The frame roofs a robot's mop bay and carries the sliding mop. Datum: floor under the body's middle, x forward, y left.

- Four chassis posts, tops z 66.5: (-121, 86.5), (-48.5, 65), (-48.5, -120), (-130.2, -100).
- Two 4 x 156 rods along y at x -98.5 and -60, z 83.9. An 80 mm slider travels 66 mm on them, between y -126 and 20, and hangs through to z 65.
- Below: a rack, z 63.4 to 66.4, slides 8 mm on screws at (-50.3, -81) and (-50.3, 25). Its teeth, x -54 to -49.5, stand up through the frame to z 68.4, where the slider's pinion meets them. Its spring runs from y 31 to 55 and pushes up to 10 N.
- A water tank stands at z 69, with ears at (-113, ±83), z 83. Its 8 mm fill valve passes down at (-131.5, 0), with an inlet arm that reaches back to x -138.3, and it overflows at (-114, 30).
- A box below ends at z 66.2. Its latch tongue, 4 x 12, comes up at x -159.5, y 0.
- The deck above is at z 88.5.
- Two more chassis posts, 10 mm thick at the frame's height, pass it at (-137, ±81.3).
- An optical switch on the frame, screwed at (-88, -132), sees the slider's flag, which stands at x -79 and reaches to y -130.
- The mop's hoses and leads come up left of the slider and move with it, as far as y 59. The leads go down again at x -67 to -58, y 69.

The hanging mop weighs about 5 N. Wet air. 300,000 a year, two slides at most.

The rods must stay parallel while a wet mop hangs on them, so I want one stiff piece: PA6-GF30, moulded. A plate 2.5 mm thick, from z 66.5 to 69, covers the bay and the box. It is open where the slider hangs through.

At each end two uprights, 4.2 mm thick, hold the rods in 4.05 mm bores. That is 0.05 mm loose, so the rods are glued in. The ends of the plate's opening, flush with the uprights' feet, are the slider's stops, which fixes the travel at 66 mm without further parts. The uprights end 0.3 mm under the deck. One slide at each end draws the bores.

Two short posts below guide the rack, and an upright with a flat peg seats its spring. Two tall bosses carry the tank's ears.

Two large mouldings never match exactly. The right-hand fixing holes are 3.2 mm and locate the frame; the left-hand ones are 3.9 mm and leave room for the difference. That room is 0.5 mm each way, but a plate edge at y 76 would stand only 0.28 mm from the chassis post at (-137, 81.3). So the edge goes back to y 75.5 beside that post, which leaves 0.78 mm. The tank's wall is at y 76 too. Higher up, where the post has tapered to 9.65 mm, that leaves 0.48 mm, just short of the room. I ask the tank's designer to set the wall back by 0.3 mm beside the post.

The part in build123d (millimetres):

```python
"""Mop frame. Roof of the mop bay and of the dirty water box: it carries the rods, the rack and the clean tank. The mop's hoses and leads bow out over its left end."""

from math import acos, atan2, cos, degrees, hypot, radians, sin
from build123d import *

WALL = 2.5
DRAFT = 0.6
PILOT, CLEAR, BOSS = 2.5, 3.2, 6.4  # for thread-forming screws 2.9
SMALL_PILOT = 1.9
SMALL_BOSS = 5
R = 175.5
REAR_FLOOR_R = 171.4
MOP_BAY = (-124.2, -46.5)
MOP_BAY_END = 60
MOP_STROKE = 66
FRAME_Z, FRAME_SCREWS = (66.5, 69), [(-121, 86.5), (-48.5, 65), (-48.5, -120), (-130.2, -100)]
FRAME_FAR_HOLE = 3.9  # the two screws on the right locate the frame; the left holes leave room for the mouldings' scatter
SLIDER_X = (-104.6, -54.5)
SLIDER_Y = -86
SLIDER_HALF = 40
RODS = (-98.5, -60)
ROD_Z = 83.9
ROD_SEAT = 4.05
SLIDE_MOTOR = (-56, SLIDER_Y + 21)
RACK_X = (-54, -49.5)
HOME_X = -79
RACK_Y = (-93, 31)
RACK_LOW = 63.4
RACK_SCREWS = [(-50.3, -81), (-50.3, 25)]
RACK_SPRING_L = 24
LEAD_WAY = (-70, -56, 66, 72)  # where the mop's leads go down through the frame
LATCH_BACK = -161.5
VALVE_X = -131.5
VALVE_INLET = 6.75
TANK_HALF = 76
POST_EDGE = 75.5  # the plate's left edge beside the chassis's post at (-137, 81.3), clear of it for all the room in the left holes
TANK_EAR = 85.5
TANK_SCREWS = [(-113, 83), (-113, -83)]
OVERFLOW_AT = (-114, 30)
OVERFLOW_D = 5


def polar(r, angle, centre=(0, 0)):
    return centre[0] + r * cos(radians(angle)), centre[1] + r * sin(radians(angle))


def discs(d, *centres):
    with BuildSketch() as sketch:
        with Locations(*map(tuple, centres or [(0, 0)])):
            Circle(d / 2)
    return sketch.sketch


def rect(x0, x1, y0, y1, r=0, grow=0):
    """A rectangle between its edges, with corners of radius r, grown all round."""
    w, h = abs(x1 - x0) + 2 * grow, abs(y1 - y0) + 2 * grow
    with BuildSketch() as sketch:
        with Locations(((x0 + x1) / 2, (y0 + y1) / 2)):
            RectangleRounded(w, h, r) if r else Rectangle(w, h)
    return sketch.sketch


def hull(circles, grow=0):
    """The outline round circles (x, y, r), listed anticlockwise."""
    circles = [(x, y, r + grow) for x, y, r in circles]
    pairs = list(zip(circles, circles[1:] + circles[:1]))
    normals = [degrees(atan2(b[1] - a[1], b[0] - a[0]) - acos((a[2] - b[2]) / hypot(b[0] - a[0], b[1] - a[1]))) for a, b in pairs]
    with BuildSketch() as sketch:
        with BuildLine():
            for (a, b), before, normal in zip(pairs, normals[-1:] + normals, normals):
                CenterArc(a[:2], a[2], before, (normal - before) % 360)
                Line(polar(a[2], normal, a), polar(b[2], normal, b))
        make_face()
    return sketch.sketch


def slot(a, b, w):
    return hull([(*a, w / 2), (*b, w / 2)])


def prism(sketch, start, end, draft=DRAFT, axis="Z"):
    """A sketch drawn from start to end along an axis, narrowing on the way. Across Y its coordinates are x, z; across X they are y, z."""
    plane, sign = {"Z": (Plane.XY, 1), "Y": (Plane.XZ, -1), "X": (Plane.YZ, 1)}[axis]
    plane = plane.offset(sign * start)
    way, solids = plane.z_dir * (sign * (end - start)), []
    for face in sketch.faces():
        solid = Solid.extrude(plane * face, way)
        if draft:
            sides = [f for f in solid.faces() if abs(f.normal_at().dot(plane.z_dir)) < 0.5]
            solid = solid.draft(sides, Plane(plane.origin, z_dir=way), draft)
        solids.append(solid)
    return solids


def pad(sketch, start, end, draft=DRAFT, axis="Z"):
    add(prism(sketch, start, end, draft, axis))


def pocket(sketch, start, end, draft=DRAFT, axis="Z"):
    remove(prism(sketch, start, end, draft, axis))


def remove(solids):
    add(solids, mode=Mode.SUBTRACT)


def holes(d, centres, start, end, axis="Z"):
    """Cored holes with their mouths at start; deep ones along z are drafted."""
    pocket(discs(d, *centres), start, end, DRAFT * (axis == "Z" and abs(end - start) > 3), axis)


def switch_boss(place, floor):
    """Under the ear of an optical switch that stands on a floor of this thickness."""
    x, y, z = point(place, *SWITCH_EAR)
    pad(discs(SMALL_BOSS, (x, y)), z, z + SWITCH_BOSS)
    holes(SMALL_PILOT, [(x, y)], z + SWITCH_BOSS, z - floor)


def point(place, x=0, y=0, z=0):
    return [round(v, 4) for v in (place * Pos(x, y, z)).position]


HOME_SWITCH = Pos(HOME_X, SLIDER_Y - SLIDER_HALF - 1, FRAME_Z[1]) * Rot(Z=90)
SWITCH_EAR, SWITCH_BOSS = (-5, 9), 2.4


def rod_cores(d, y0, y1):
    return prism(discs(d, *[(x, ROD_Z) for x in RODS]), y0, y1, 0, "Y")


FRAME_STOPS = (SLIDER_Y - SLIDER_HALF, SLIDER_Y + SLIDER_HALF + MOP_STROKE)
LATCH_TONGUE = (LATCH_BACK, LATCH_BACK + 4, -6, 6)


def spring_peg(y, length):
    """A flat peg inside the rack's spring."""
    return rect(RACK_SCREWS[0][0] - 1.5, RACK_SCREWS[0][0] + 1.5, y, y + length)


def peg_core():
    """The steel that comes through the frame to form the top of its peg."""
    x, y = RACK_SCREWS[0][0], RACK_Y[1] + RACK_SPRING_L
    return prism(rect(x - 1.8, x + 1.8, y - 3.3, y), FRAME_Z[1] + 1, RACK_LOW + 1.4, 0)


(low, top), (y0, y1), x, seat_y = FRAME_Z, FRAME_STOPS, RACK_SCREWS[0][0], RACK_Y[1] + RACK_SPRING_L
with BuildPart() as frame:
    plate = rect(MOP_BAY[0] - 3, -43.3, -R, TANK_HALF) + rect(-R, -100, -TANK_HALF, POST_EDGE) + slot(FRAME_SCREWS[3], (MOP_BAY[0], FRAME_SCREWS[3][1]), 10) + rect(-126, -108, 70, 91.5, 3)
    window = rect(SLIDER_X[0] - 0.7, RACK_X[0], y0, y1) + rect(RACK_X[0], RACK_X[1] + 0.5, SLIDE_MOTOR[1] - 11, y1) + rect(HOME_X - 1.6, HOME_X + 1.6, y0 - 6, y0 + 1)
    window += rect(RODS[0] + 4, RODS[1] - 3.7, y1 - 1, MOP_BAY_END - 12) + rect(-92, -70, y1, MOP_BAY_END + 1)
    latch_slot = rect(LATCH_TONGUE[0] + 0.08, LATCH_TONGUE[1] + 0.3, LATCH_TONGUE[2] - 0.3, LATCH_TONGUE[3] + 0.3)
    pad((plate & discs(2 * REAR_FLOOR_R - 1)) - window - latch_slot - rect(*LEAD_WAY, 2), low, top, 0)
    for rod in RODS:
        pad(rect(rod - 3.7, rod + 3.7, y0 - 4.2, y0) + rect(rod - 3.7, rod + 3.7, y1, y1 + 4.2), top, ROD_Z + 4.3)
    remove(rod_cores(ROD_SEAT, y0 - 6, y0 + 1) + rod_cores(ROD_SEAT, y1 - 1, y1 + 6))
    # the rack's two posts, and the seat of its spring
    pad(discs(SMALL_BOSS, *RACK_SCREWS), low, RACK_LOW - 0.1)
    holes(SMALL_PILOT, RACK_SCREWS, RACK_LOW - 0.1, top)
    pad(rect(x - 3.3, x + 3.3, seat_y, seat_y + 3), low, RACK_LOW - 3.2, 0)
    pad(spring_peg(seat_y, -3), RACK_LOW - 1.4, RACK_LOW + 1.4, 0)
    remove(peg_core())
    # fixings
    pad(discs(BOSS + 0.4, *TANK_SCREWS), top, TANK_EAR - WALL)
    holes(PILOT, TANK_SCREWS, TANK_EAR - WALL, top)
    holes(FRAME_FAR_HOLE, FRAME_SCREWS[:2], low, top)
    holes(CLEAR, FRAME_SCREWS[2:], low, top)
    holes(OVERFLOW_D + 1, [OVERFLOW_AT], low, top)
    switch_boss(HOME_SWITCH, top - low)
    pocket(rect(VALVE_X - VALVE_INLET - 0.6, VALVE_X + 4.2, -4.2, 4.2, 1), low, top, 0)

result = frame.part
```
